A post stands still in the middle of an indexing table. It carries fixed tooling above the turning dial and lets cables through. Heights count from the housing's sole.

- Clear passage of at least 18 mm.
- Foot: an iron boss with its top at 22 mm, a 26 H7 bore down to 8 mm and a Ø46 recess below that. A 4 mm dowel stands 5 mm out of the boss, 17.5 mm behind the axis. Oil stands at 27 mm around the boss and must not leak out.
- A Ø58 cam lies in front, already fitted when the post is lowered in. Its horizontal axis is 43 mm from the post's, at 40 mm, and can rise 0.42 mm.
- Head: a 40 × 52 × 7 ball bearing from 93 to 100 mm, which centres the post in the turning output.
- On top: a flange with a 25 mm register, 2 mm deep, and three M4 screws on Ø32 at 30°, 150° and 270° from the right.
- Load: 1,300 N down, up to 35 mm off the axis.
- 200 a year.

The cam leaves little room for the passage. With a 20 mm bore and a 25.8 mm stem, 43 − 29 − 12.9 leaves 1.1 mm beside the cam. The stem's wall is then 2.9 mm. Without help from the head's bearing, the off-centre load gives 45,500 / 1,077 + 1,300 / 209 = 48 MPa above the collar, which C45 carries easily.

The post is turned from bar. A Ø44 collar stands on the boss, and an M25 × 1.5 thread below takes a nut in the recess. The collar has a flat 13.5 mm from the axis, because the cam reaches to 14 mm and the collar must pass it on the way down. The stem widens to the bearing's shoulder only from 70 mm, above the cam.

The boss lies under the oil level, so the foot has an O-ring groove. Foot and dowel hole have 0.2 mm of play: the bearing centres the post first, then the nut is tightened. The bearing seat is ground.

CAD program (OpenSCAD, mm):

```openscad
// Column. Stands on its collar, pinned against turning; the collar's flat lets it down past the cam

$fn = 96;
eps = 0.01;

SLIP = 0.04;  // a register's clearance, off the male part
PUSH_FIT = 0.02;  // the bearing seat's clearance, off the male part
EDGE = 0.5;  // chamfers
FINE_EDGE = 0.3;
UNDERCUT = 0.25;  // the wheel's relief at a ground seat's shoulder
UNDERCUT_W = 1.5;
BOSS_TOP = 22;
COLUMN_BORE = 20;
HEAD_SCREW_R = 16;
HEAD_SCREWS = [30, 150, 270];
COLUMN_D = 26;
COLUMN_GROOVE = 15;
COLUMN_FLOAT = 0.2;  // foot and pin have this play, so that the head's bearing centres the column before its nut is tightened
COLUMN_THREAD = 25;
COLUMN_RELIEF_D = 23;
COLUMN_RELIEF = [8.5, 11.5];
COLLAR_D = 44;
COLLAR_T = 4;
COLLAR_FLAT = 13.5;
COLUMN_PIN = [0, 17.5];
COLUMN_PIN_D = 4;
HEAD_CONE = [70, 88];  // from and to
HEAD_BEARING = [40, 52, 7];  // ball bearing 61808
HEAD_BEARING_Z = 93;
COLUMN_TOP = HEAD_BEARING_Z + HEAD_BEARING[2];
HEAD_PILOT = [25, 1.5];  // diameter and height
HEAD_THREAD = 9;
PITCH = 0.7;  // M4
TAP_DRILL = 3.3;
RING_GROOVE = [2, 1.15];  // width and depth, for an O-ring of 1.5 cord

bore = COLUMN_BORE / 2;
stem = (COLUMN_D - COLUMN_FLOAT) / 2;
seat = (HEAD_BEARING[0] - PUSH_FIT) / 2;
thread = COLUMN_THREAD / 2;
thread_end = COLUMN_RELIEF[0];
relief_end = COLUMN_RELIEF[1];
relief = COLUMN_RELIEF_D / 2;
collar = COLLAR_D / 2;
collar_top = BOSS_TOP + COLLAR_T;
pilot = (HEAD_PILOT[0] - SLIP) / 2;
top = COLUMN_TOP + HEAD_PILOT[1];

// A blind thread down from z = 0; its core hole goes three pitches further.
module tapped(d, depth) {
    core = TAP_DRILL;
    end = depth + 3 * PITCH;
    rotate_extrude()
        polygon([
            [0, eps], [d / 2, eps], [d / 2, -depth], [core / 2, -depth],
            [core / 2, -end], [0, -end - 0.3 * core]
        ]);
}

// Corners of an O-ring's groove at z, upward, on a spigot of radius r in that bore.
function ring_groove(r, bore, z) =
    let (width = RING_GROOVE[0], floor_r = bore / 2 - RING_GROOVE[1])
    [[r, z - width / 2], [floor_r, z - width / 2], [floor_r, z + width / 2], [r, z + width / 2]];

// Corners of the relief of a ground seat of radius r, upward from its shoulder at z.
function undercut(r, z) =
    [[r - UNDERCUT, z], [r - UNDERCUT, z + UNDERCUT_W], [r, z + UNDERCUT_W]];

module section() {
    polygon(concat(
        [
            [bore, 2 * EDGE], [bore + EDGE, EDGE],
            [thread - 1, EDGE], [thread, EDGE + 1], [thread, thread_end],  // M25 x 1.5
            [relief, thread_end], [relief, relief_end], [stem, relief_end]
        ],
        ring_groove(stem, COLUMN_D, COLUMN_GROOVE),
        [
            [stem, BOSS_TOP], [collar, BOSS_TOP], [collar, collar_top], [stem, collar_top],
            [stem, HEAD_CONE[0]], [collar, HEAD_CONE[1]], [collar, HEAD_BEARING_Z]
        ],
        undercut(seat, HEAD_BEARING_Z),
        [
            [seat, COLUMN_TOP - 1], [seat - EDGE, COLUMN_TOP],  // bearing seat 40 g6
            [pilot, COLUMN_TOP], [pilot, top - FINE_EDGE], [pilot - FINE_EDGE, top],
            [bore + EDGE, top], [bore, top - EDGE]
        ]
    ));
}

difference() {
    rotate_extrude() section();

    // collar's flat
    translate([-COLLAR_D / 2 - eps, -COLLAR_FLAT - COLLAR_D, BOSS_TOP - eps])
        cube([COLLAR_D + 2 * eps, COLLAR_D, COLLAR_T + 2 * eps]);

    // pin hole
    translate([COLUMN_PIN[0], COLUMN_PIN[1], BOSS_TOP - eps])
        cylinder(d = COLUMN_PIN_D + COLUMN_FLOAT, h = COLLAR_T + 2 * eps);

    // head screws
    for (a = HEAD_SCREWS)
        rotate([0, 0, a])
            translate([HEAD_SCREW_R, 0, COLUMN_TOP])
                tapped(4, HEAD_THREAD);
}
```
